Six of these hold the lid on the dry motor housing of a pool robot, which makes 600,000 a year. Heights are from the joint between lid and housing, depths inward from their common outer edge. The housing's flange is 6 mm thick, with an underside that falls slightly inward, and turns down toward the housing's wall at 6.7 mm depth. The lid is 3.5 mm thick and carries a bead 0.9 mm high on its outermost 3 mm. The outer edge is straight at two of the six places and an arc of 68 mm radius at the other four; the bead's inner face is cut straight at all six. At each place two lugs on the lid stand 16.4 mm apart. The lid's seal is squeezed sideways and doesn't lift it, and water pressure pushes it shut. Air sealed in at 20 °C and warmed to 45 °C out of the water lifts it with about 180 N in all. The part goes on from outside, and a service desk must be able to prise it off and use it again.

Each clip sees about 30 N, and only when the housing is warm, so a plain C-shaped spring is enough. Acetal bends and recovers. It doesn't rust, but the chlorine in pool water slowly attacks its surface and makes it brittle. Order the copolymer, which resists this better than the homopolymer, and replace any clip that looks chalky or cracked at a service.

The upper lip drops behind the lid's bead and the lower one follows the flange's sloping underside. To pass the bead the clip opens by 0.9 mm. With a back 2.2 mm thick that is a strain of about 1.7%, which acetal bears repeatedly. The 30 N act about 5 mm from the back's middle and bend it with some 13 N/mm². A bevel on the upper lip spreads the clip as it is pushed on.

It is 16 mm wide, so the lid's lugs keep it from creeping along the edge. The mould parts in the middle of that width and both halves taper away from it. The hook is then no undercut, and no slide is needed.

CAD program (build123d, mm):

```python
"""Housing clip. Spans flange and lid, and snaps behind the lid's bead. x is the radius, z = 0 the joint."""

from math import copysign, radians, sin, tan
from build123d import *

SEAT_DRAFT = 0.6
CLIP_W = 16
UNIT_R = 60
FLANGE_R = 68
FLANGE_T = 6
UNIT_LID_T = 3.5
BEAD = (3, 0.9)


def spot(u, v, w, axis):
    return Vector({"z": (u, v, w), "y": (u, w, v), "x": (w, u, v)}[axis])


def corners(sketch):
    """Each corner with its radius and the directions to its two neighbours."""
    at = [Vector(p[0], p[1]) for p in sketch]
    return [(p, sketch[k][2] if len(sketch[k]) > 2 else 0, (at[k - 1] - p).normalized(), (at[(k + 1) % len(at)] - p).normalized())
            for k, p in enumerate(at)]


def grown(sketch, by):
    """The sketch offset outward (inward if negative)."""
    hand = copysign(1, sum(a[0] * b[1] - a[1] * b[0] for a, b in zip(sketch, [*sketch[1:], sketch[0]])))
    out = []
    for p, r, back, on in corners(sketch):
        n1, n2 = Vector(-back.Y, back.X) * hand, Vector(on.Y, -on.X) * hand
        q = p + (n1 + n2) * (by / (1 + n1.dot(n2)))
        out.append((q.X, q.Y, r and max(r + by * copysign(1, hand * on.cross(back).Z), 0.2)))
    return out


def outline(sketch, w=0, axis="z"):
    """The sketch as a closed wire of lines and arcs at level w."""
    ends, edges = [], []
    for p, r, back, on in corners(sketch):
        half = radians(back.get_angle(on)) / 2
        arc = (p + back * (r / tan(half)), p + (back + on).normalized() * (r / sin(half) - r), p + on * (r / tan(half))) if r else (p,)
        ends.append([spot(q.X, q.Y, w, axis) for q in arc])
    for arc, following in zip(ends, [*ends[1:], ends[0]]):
        if len(arc) > 1:
            edges.append(Edge.make_three_point_arc(*arc))
        if (following[0] - arc[-1]).length > 1e-6:
            edges.append(Edge.make_line(arc[-1], following[0]))
    return Wire(edges)


def stack(levels, axis="z"):
    """A ruled loft through (sketch, level) pairs."""
    return Solid.make_loft([outline(sketch, w, axis) for sketch, w in levels], ruled=True)


def lean(length, draft=SEAT_DRAFT):
    return length * tan(radians(draft))


back, tip, catch, low, high = FLANGE_R + 0.05, UNIT_R + 1.5, FLANGE_R - BEAD[0] - 0.05, -FLANGE_T, UNIT_LID_T + BEAD[1]
section = [(tip, low - 0.8), (tip + 1, low - 0.24), (back, low), (back, high + 0.05), (catch, high + 0.05), (catch, UNIT_LID_T),
           (tip + 1.6, UNIT_LID_T), (tip, high + 0.5), (tip, high + 2.2), (back + 2.2, high + 2.4, 2), (back + 2.2, low - 2.5, 2),
           (tip, low - 2.4)]
with BuildPart() as clip:
    add(stack([(grown(section, -lean(abs(y))), y) for y in (-CLIP_W / 2, 0, CLIP_W / 2)], "y"))

result = clip.part
```
